This part carries one arm's shaft under a robot's base plate. Positions in mm: x outward and z up from the shaft's axis, y along it from the arm's middle plane toward the belt wheel.
- Plate underside at z 40; M6 screws come down at x ±16, y 21; 4 mm dowels at (-8, 13) and (8, 29).
- Two sealed bearings, 15 x 35 x 11, fill y 11.5 to 33.5; a 0.5 shim and a 35 x 1.5 bore circlip hold them on the arm side.
- The arm's hub ends at y 6.5, its 19 mm nose at 11.5; the wheel starts at y 41.5.
- Belt load 280 N at y 51; arm load 60 N at y 0.
- Two 6 mm stop pins, 270 N each, more in a crash: at x -6.5, z -26, reaching y -3; and at x 0, z 22.5, reaching y 50.
- Arm side: switch on M2 screws at x 9.75 and 19.25, z 28.5; gauge pins of 6 mm, 23.5 from the axis, 30 and 135 degrees above outward.
- 300 a year.

The bearings decide this part. Their seat and circlip groove have to be true to each other, so both are cut in one set-up from the arm side of a 6061-T6 block, against a 1.5 mm lip left at the wheel side.

The block is 28 mm thick, which fits between hub and wheel, and 50 mm wide, which leaves 7.5 mm beside the 35 mm bore. Its lower end is rounded about the shaft. The top face takes two M6 threads 14 mm deep and two pressed dowels, which set the shaft's direction.

The upper stop pin stands only 2 mm from the bearing seat. A pressed pin would push the seat out of round there, so both pin holes are a slip fit, for bonding. The outer bearing rings slip in as well, so that the bearings keep their running clearance. Switch threads and gauge holes are drilled from the arm side. The inner edge has two spare M3 threads.

The model, in build123d:

```python
"""Shoulder bracket. The shaft runs along z from the bracket's arm side, which is the brief's y 7; y points down."""

import math
from build123d import *

SHOULDER_DROP = 40
PITCH = {2: 0.4, 3: 0.5, 4: 0.7, 5: 0.8, 6: 1.0}
LEAD_IN = 0.4
DOWEL_PRESS, DOWEL_PLAY = 0.02, 0.03  # the dowels' holes are reamed under size, for pressing; the stop pins' holes over size, for bonding
SHIM_T = 0.5
TAP_DEPTH = {3: 8, 4: 11, 5: 11, 6: 14}  # blind threads
BRACKET_Y, BRACKET_T, BRACKET_W, BRACKET_R, BRACKET_BLEND = 7, 28, 50, 32.5, 20
BRACKET_SCREWS, BRACKET_DOWELS = [(-16, 14), (16, 14)], [(-8, 6), (8, 22)]  # across and along the shaft
DOWEL_D = 4
DOWEL_DEPTH = 7
INDEX_D, INDEX_DEPTH, INDEX_R, INDEX_ANGLES = 6, 6, 23.5, (-30, -135)  # holes for the zeroing gauge
HOSE_CLIP_HOLES, HOSE_CLIP_Y, HOSE_CLIP_THREAD = (13.5, 21), -17.5, 5  # spare M3 threads in the inner edge
BEARING_OD = 35
BEARING_W = 11
BEARING_LIP, BEARING_LIP_D = 1.5, 30
CLIP_GROOVE = 37
CLIP_SLOT = 1.6
CLIP_T = 1.5
BEARING_Y = BRACKET_Y + BRACKET_T - BEARING_LIP - 2 * BEARING_W
CLIP_Y = BEARING_Y - SHIM_T - CLIP_T
SWITCH_AT = (14.5, -28.5)
SWITCH_PITCH = 9.5
SWITCH_THREAD = 7
STOP_PIN_D = 6
LOW_STOP_AT, LOW_PIN_L, LOW_BUFFER_L = (-6.5, 26), 20, 10  # the arm and its hub meet it together, 1 degree under the arm's range
STOP_R, STOP_PIN_L, BUFFER_L = 22.5, 30, 15  # the upper stop stands over the shaft on the belt's side, and reaches into a track in the wheel
UP = (Align.CENTER, Align.CENTER, Align.MIN)
DOWN = (Align.CENTER, Align.CENTER, Align.MAX)


def polar(radius, angle):
    return radius * math.cos(math.radians(angle)), radius * math.sin(math.radians(angle))


def core(d):
    """The tap drill of a metric coarse thread."""
    return round(d - PITCH[d], 2)


def drilled_depth(d, thread):
    return thread + 3 * PITCH[d]


def tapped_hole(d, thread, depth=None):
    """A thread in a tap drill's hole, at the current locations."""
    CounterBoreHole(core(d) / 2, d / 2, thread, depth or drilled_depth(d, thread))


def lead_in(d):
    """The chamfer at the mouth of a bore, at the current locations."""
    Cone(d / 2 - 0.1, d / 2 + LEAD_IN, LEAD_IN + 0.1, align=DOWN, mode=Mode.SUBTRACT)


def underside(z):
    """A face that looks to -z, toward the arm, at that z; its y runs against the piece's."""
    return Plane((0, 0, z), x_dir=(1, 0, 0), z_dir=(0, 0, -1))


with BuildPart() as bracket:
    with BuildSketch() as side:
        Circle(BRACKET_R)
        Rectangle(2 * BRACKET_R, SHOULDER_DROP, align=(Align.CENTER, Align.MAX))
        Rectangle(BRACKET_W, 2 * SHOULDER_DROP, mode=Mode.INTERSECT)
        fillet(side.vertices().group_by(Axis.X)[-1].sort_by(Axis.Y)[-1], BRACKET_BLEND)
    extrude(amount=BRACKET_T)
    with Locations(underside(0)):
        CounterBoreHole(BEARING_LIP_D / 2, BEARING_OD / 2, BRACKET_T - BEARING_LIP)
        lead_in(BEARING_OD)
        with Locations(*[polar(INDEX_R, -a) for a in INDEX_ANGLES]):
            Hole(INDEX_D / 2, INDEX_DEPTH)
        with Locations(*[(SWITCH_AT[0] + s * SWITCH_PITCH / 2, -SWITCH_AT[1]) for s in (-1, 1)]):
            tapped_hole(2, SWITCH_THREAD)
    for place, depth in ((underside(0) * Pos(LOW_STOP_AT[0], -LOW_STOP_AT[1]), LOW_PIN_L - LOW_BUFFER_L), (Pos(0, -STOP_R, BRACKET_T), STOP_PIN_L - BUFFER_L)):
        with Locations(place):
            Hole((STOP_PIN_D + DOWEL_PLAY) / 2, depth + 1)
            lead_in(STOP_PIN_D)
    with Locations((0, 0, CLIP_Y - BRACKET_Y)):
        Cylinder(CLIP_GROOVE / 2, CLIP_SLOT, align=UP, mode=Mode.SUBTRACT)
    with Locations(Plane.XZ.offset(SHOULDER_DROP)):
        with Locations(*BRACKET_SCREWS):
            tapped_hole(6, TAP_DEPTH[6])
        with Locations(*BRACKET_DOWELS):
            Hole((DOWEL_D - DOWEL_PRESS) / 2, DOWEL_DEPTH + 1)
            lead_in(DOWEL_D)
    with Locations(*[Plane((-BRACKET_W / 2, HOSE_CLIP_Y, z), z_dir=(-1, 0, 0)) for z in HOSE_CLIP_HOLES]):
        tapped_hole(3, HOSE_CLIP_THREAD)

result = bracket.part
```
